This is the piece that children will handle most: it holds two beams of a construction toy face to face.

Each beam is 7.8 mm thick, with a 4.9 mm hole and a 6.2 x 0.8 mm counterbore at both faces. Measured from the joint plane, each beam begins at 0.1 mm and ends at 7.9 mm. Another piece may lie against it, so nothing may stand beyond 8 mm.

The pin must stay in the first beam while the second is pushed on, and either end may go first. Pushing on a beam should take under 15 N and pulling it off under 30 N, over many rebuilds with bare fingers. It must also have enough friction to hold a light posed arm, at 3 N mm.

We need 6.1 million a year, in two colours.

Repeated snapping calls for acetal, and 6.1 million a year for a multi-impression injection mould. The pin lies along the parting, and two tapered slides meet in its bore, 3.0 mm at the ends and 2.7 mm in the middle.

It is 15.8 mm long and the same both ways. A 5.9 mm collar sits in the two counterbores at the joint. Each end is slit 1.5 mm wide into two prongs. A 4.99 mm band gives friction in the 4.9 mm hole, and a 5.4 mm barb catches in the far counterbore, with a ramp on both sides so that it also lets go.

To pass the hole each prong bends 0.25 mm, 6.35 mm from its root: 3 x 0.86 x 0.25 / 6.35² = 1.6% strain, which acetal stands repeatedly. Band and barb die out toward the slit, so closing the slit is enough.

The gate sits on a flat 0.5 mm deep in the collar. I expect 10 N on and 23 N off, to be tested.

The model, in build123d:

```python
"""Friction pin."""

from build123d import *

U = 8  # hole pitch
PLAY = 0.1  # each face stands this far inside its module
HOLE = 4.9  # pin hole of the pin-and-beam system
SINK_DEPTH = 0.8
SPRING = 0.09  # a slit pin or eye is sprung by this much on its diameter
PIN_D, PIN_BORE, PIN_WAIST, PIN_COLLAR = 4.8, 3.0, 0.15, 5.9
PIN_BAND = HOLE + SPRING
PIN_BARB = 5.4
PIN_SLOT = 1.5
PIN_ROOT = 1
GATE_SINK = 0.5  # a gate on a face that seats lies this far down, so that its stub stays clear
CUT = Mode.SUBTRACT


def turned(profile, both=False, axis=Axis.Z):
    """A solid of revolution from (radius, height) corners; both: with its mirror image below height 0."""
    if both:
        profile = [*profile, *((r, -h) for r, h in reversed(profile) if h)]
    with BuildPart() as solid:
        with BuildSketch(Plane.XZ):
            Polygon(*(profile if axis == Axis.Z else [(h, r) for r, h in profile]), align=None)
        revolve(axis=axis)
    return solid.part


def prong(start=0.0, band=True):
    """Outline of the last module of a pin: the friction band, then the barb in the far counterbore, with a ramp on each side."""
    r, catch = PIN_D / 2, start + U - PLAY - SINK_DEPTH
    return [*(friction_band(start) if band else []), (r, catch), (PIN_BARB / 2, catch + 0.25), (r - PLAY / 2, start + U - PLAY)]


def friction_band(start, d=PIN_BAND):
    return [(PIN_D / 2, start + 3.5), (d / 2, start + 4), (d / 2, start + 6), (PIN_D / 2, start + 6.4)]


def reliefs(outline):
    """Bands, beads and barbs die out toward the slit, so that a pin passes its hole by closing the slit alone."""
    cuts = []
    for (_, start), (r, _), (_, end) in zip(outline, outline[1:], outline[2:]):
        if r > PIN_D / 2:
            with BuildPart() as cut:
                with BuildSketch(Plane.YZ.offset(min(start, end))):
                    Circle(U / 2)
                    SlotOverall(2 * r + 0.02, PIN_D + 0.04, mode=CUT)
                extrude(amount=abs(end - start))
            cuts.append(cut.part)
    return cuts


long = prong()
slits = [(PIN_ROOT, U)]

collar = [(PIN_COLLAR / 2, SINK_DEPTH), (PIN_D / 2, SINK_DEPTH)]
back = lambda outline: [(r, -h) for r, h in reversed(outline)]
short = back(prong())
start, end, cuts = short[0][1], long[-1][1], reliefs(short) + reliefs(long)
with BuildPart() as part:
    add(turned([(PIN_BORE / 2, start), *short, *back(collar), *collar, *long, (PIN_BORE / 2, end), (PIN_BORE / 2 - PIN_WAIST, (start + end) / 2)], axis=Axis.X))
    for a, b in [(-U, -PIN_ROOT), *slits]:
        with Locations(((a + b) / 2, 0, 0)):
            Box(b - a, PIN_SLOT, U, mode=CUT)
    for cut in cuts:
        add(cut, mode=CUT)
    with Locations((0, PIN_COLLAR / 2, 0)):  # a flat on the collar for the gate
        Box(2 * SINK_DEPTH, 2 * GATE_SINK, U, mode=CUT)

result = part.part
```
